- Carries one planet gear of a wheel hub on a fixed carrier.
- Datum: the carrier's face, z = 0; the planet lies on the negative side.
- Carrier: steel, 6 thick, reamed hole of 8.
- Bearing: 608 (8 × 22 × 7), from z = −12 to −5. Only its inner ring, about 12.5 across at the face, may be touched.
- The planet's bore beside the bearing is 19, and its end face is at z = −0.5.
- Load: 514 N across the pin at the bearing's middle when the motor peaks, in either direction.
- The pin must not turn or creep. No access after assembly.
- Greased, sealed hub.
- Three per wheel, four wheels, 30 robots: 360 a year.

The pin is a short cantilever. At the carrier's face 514 N acts on a lever of 8.5 mm, which is 4.4 N m, or 87 MPa in an 8 mm section. Plain C45 bears that without heat treatment.

Three diameters do the locating. The carrier end is 8.04 mm, a firm press in the reamed hole over its full 6 mm. A collar 12 mm across and 5 mm long stops against the carrier and sets the bearing's place. It touches only the inner ring and clears the planet's bore by 3.5 mm all round. The journal is 8.008 mm, a light press, so the bearing goes on without heavy force and does not creep.

All of it is turned from bar, the carrier end first, with small chamfers to lead both presses in. No screw or clip is needed.

CAD program (build123d, mm):

```python
"""Planet pin. The carrier's face, z = 0 in the brief, lies at z = 23.5 here; the way up is the same."""

from build123d import *

ON_BASE = (Align.CENTER, Align.CENTER, Align.MIN)
PITCH = {3: 0.5, 4: 0.7, 5: 0.8, 6: 1, 8: 1.25, 12: 1.5, 16: 1.5, 20: 1.5}


def stepped(start, *steps, inside=False, edge=0.5):
    """A turned contour as (diameter, z) from z = start, each step given as (diameter, its end); projecting corners are chamfered."""
    points, way = [], -1 if inside else 1
    for k, (d, end) in enumerate(steps):
        drops = [way * (d - steps[n][0]) / 2 if 0 <= n < len(steps) else 9 for n in (k - 1, k + 1)]
        first, last = (min(edge, drop / 2, (end - start) / 3) if drop > 0.6 else 0 for drop in drops)
        points += [(d - 2 * way * first, start), (d, start + first)] if first else [(d, start)]
        points += [(d, end - last), (d - 2 * way * last, end)] if last else [(d, end)]
        start = end
    return [(round(d, 3), round(z, 3)) for d, z in points]


CARRIER_Z = 23.5
PLANET_BEARING_Z = 11.5
PLANET_PIN = stepped(PLANET_BEARING_Z, (8.008, PLANET_BEARING_Z + 7), (12, CARRIER_Z), (8.04, CARRIER_Z + 6), edge=0.3), []


def outline(points):
    return Face(Wire.make_polygon([Vector(*p) for p in points]))


def half_section(outside, inside=()):
    """The face that a turned piece is revolved from."""
    inside = inside or [(0, outside[0][1]), (0, outside[-1][1])]
    closing = [(0, outside[-1][1])] if inside[-1][1] != outside[-1][1] else []
    return outline([(d / 2, 0, z) for d, z in [*outside, *closing, *reversed(inside)]])


def ring_section(bore, d, z0, z1):
    return half_section([(d, z0), (d, z1)], [(bore, z0), (bore, z1)])


def drill(holes):
    """Cuts the holes from the piece in hand; threads are plain, at their major diameter."""
    for hole in holes:
        start = Plane(Vector(hole.at) - Vector(hole.along), z_dir=hole.along)
        with Locations(start):
            Cylinder(hole.d / 2, (hole.thread or hole.depth) + 1, align=ON_BASE, mode=Mode.SUBTRACT)
            if hole.thread and hole.depth > hole.thread:
                Cylinder((hole.d - PITCH[hole.d]) / 2, hole.depth + 1, align=ON_BASE, mode=Mode.SUBTRACT)
        if hole.sink:
            with Locations(start.offset(1)):
                Cone(hole.sink / 2, 0, hole.sink / 2, align=ON_BASE, mode=Mode.SUBTRACT)


contours = PLANET_PIN
holes = ()
grooves = ()

with BuildPart() as piece:
    revolve(half_section(*contours), Axis.Z)
    for d, z0, z1 in grooves:
        revolve(ring_section(d, d + 40, z0, z1), Axis.Z, mode=Mode.SUBTRACT)
    drill(holes)

result = piece.part
```
